The top piece of a car jack bears against the sill. A seam hangs from the sill and runs across the jack; it needs a gap at least 18 mm wide and 18 mm deep. Only the flat sill on both sides may be loaded, up to 30 mm from the seam's middle.

From a datum midway between its two pivots:
- the pivots are rivets at 15.5 mm either side, with a 9.35 mm shank and an 8 mm tail in the far wall;
- two arms, 28 mm wide outside, swing on them, with teeth that reach 18.5 mm round each pivot;
- the top may stand up to 50 mm above the pivots;
- other arms come within 15.5 mm below them when the jack is closed.

The car puts 8 kN on it, half on each side of the seam, and each arm pushes with up to 11.2 kN. Salt and wet are normal. Quantity: 200,000 a year.

Two lands with a slot between them keep the load off the seam. The slot is 20 mm wide and 20 mm deep, and the saddle is 51 mm long, so the lands end 25.5 mm from the middle. The top sits 42 mm above the pivots: 20 mm of slot, 3 mm of sheet and 19 mm for the arms' teeth.

I make it as an inverted U of 3 mm S355, 34.6 mm wide, which leaves 0.3 mm beside each arm. The slot is pierced through both walls in the flat. A bridge holds the lands apart while the U is bent, then is sheared out, and a short rim is turned in round the opening.

Each land spans from wall to wall, so it gets an 8 mm deep lip along the slot. The slot's upper edges are rounded to 6 mm. Below the pivots the skirt reaches 9.5 mm, clear of the lower arms. The rivet holes are pierced last, in line, and the piece is painted.

The part in CadQuery (millimetres):

```python
"""Saddle. About the middle of its two rivets. The slot is open but for a rim that turns in all round."""

import cadquery as cq

PIVOT_X = 15.5  # half the rivet spacing, and the pitch radius of the teeth
SIDE_PLAY = 0.3  # between painted walls
UPPER_W = 28
SADDLE_T, SADDLE_BEND = 3, 2.5
SADDLE_L, SADDLE_TOP, SADDLE_SKIRT, SKIRT_R = 51, 42, 9.5, 8
SADDLE_W = UPPER_W + 2 * (SIDE_PLAY + SADDLE_T)
SLOT_W, SLOT_DEPTH, SLOT_R, LAND_R = 20, 20, 3, 6  # takes the sill seam
LAND_LIP = 8
WINDOW_L, WINDOW_TOP = SLOT_W + 3 * SADDLE_T, SADDLE_TOP - LAND_LIP
WINDOW_W = SADDLE_W - 2 * (SADDLE_BEND + SADDLE_T)
SCALLOP, SCALLOP_R = 1.2, 45  # in the outer edge of each land
RIVET_HOLE = 9.5
TAIL_HOLE = 8.2


def rivet_holes(z, width):
    """The rivets pass the near wall; their shoulders seat on the far wall."""
    centres = cq.Workplane("XZ").pushPoints([(-PIVOT_X, z), (PIVOT_X, z)])
    near = centres.circle(RIVET_HOLE / 2).extrude(width / 2)
    far = centres.circle(TAIL_HOLE / 2).extrude(-width / 2, combine=False)
    return near.union(far)


def saddle_form(inset, length=SADDLE_L, skirt=SADDLE_SKIRT):
    """The solid that the saddle's outer skin (inset 0) or inner skin (inset SADDLE_T) encloses."""
    top, slot = SADDLE_TOP - inset, SLOT_W / 2 + inset
    half = [(length / 2, -skirt), (length / 2, top), (slot, top), (slot, top - SLOT_DEPTH)]

    def slot_corners(z):
        return cq.selectors.BoxSelector((-slot - 1, -1, z - 1), (slot + 1, 1, z + 1))

    return (
        cq.Workplane("XZ")
        .polyline(half + [(-x, z) for x, z in reversed(half)])
        .close()
        .extrude(SADDLE_W / 2 - inset, both=True)
        .edges(slot_corners(top - SLOT_DEPTH))
        .fillet(SLOT_R + inset)
        .edges(slot_corners(top))
        .fillet(LAND_R - inset)
        .faces("|Y")
        .edges()
        .filter(lambda e: e.BoundingBox().zmin > 0)
        .fillet(SADDLE_BEND + SADDLE_T - inset)
    )


window = cq.Workplane("XY").box(WINDOW_L, WINDOW_W, WINDOW_TOP, centered=(True, True, False))

scallop_x = SADDLE_L / 2 + SCALLOP_R - SCALLOP
scallops = (
    cq.Workplane("XY")
    .pushPoints([(-scallop_x, 0), (scallop_x, 0)])
    .circle(SCALLOP_R)
    .extrude(SADDLE_TOP + 1)
)

result = (
    saddle_form(0)
    .cut(saddle_form(SADDLE_T))
    .edges("|Y and <Z")
    .fillet(SKIRT_R)
    .cut(window)
    .cut(scallops)
    .cut(rivet_holes(0, SADDLE_W))
)
```
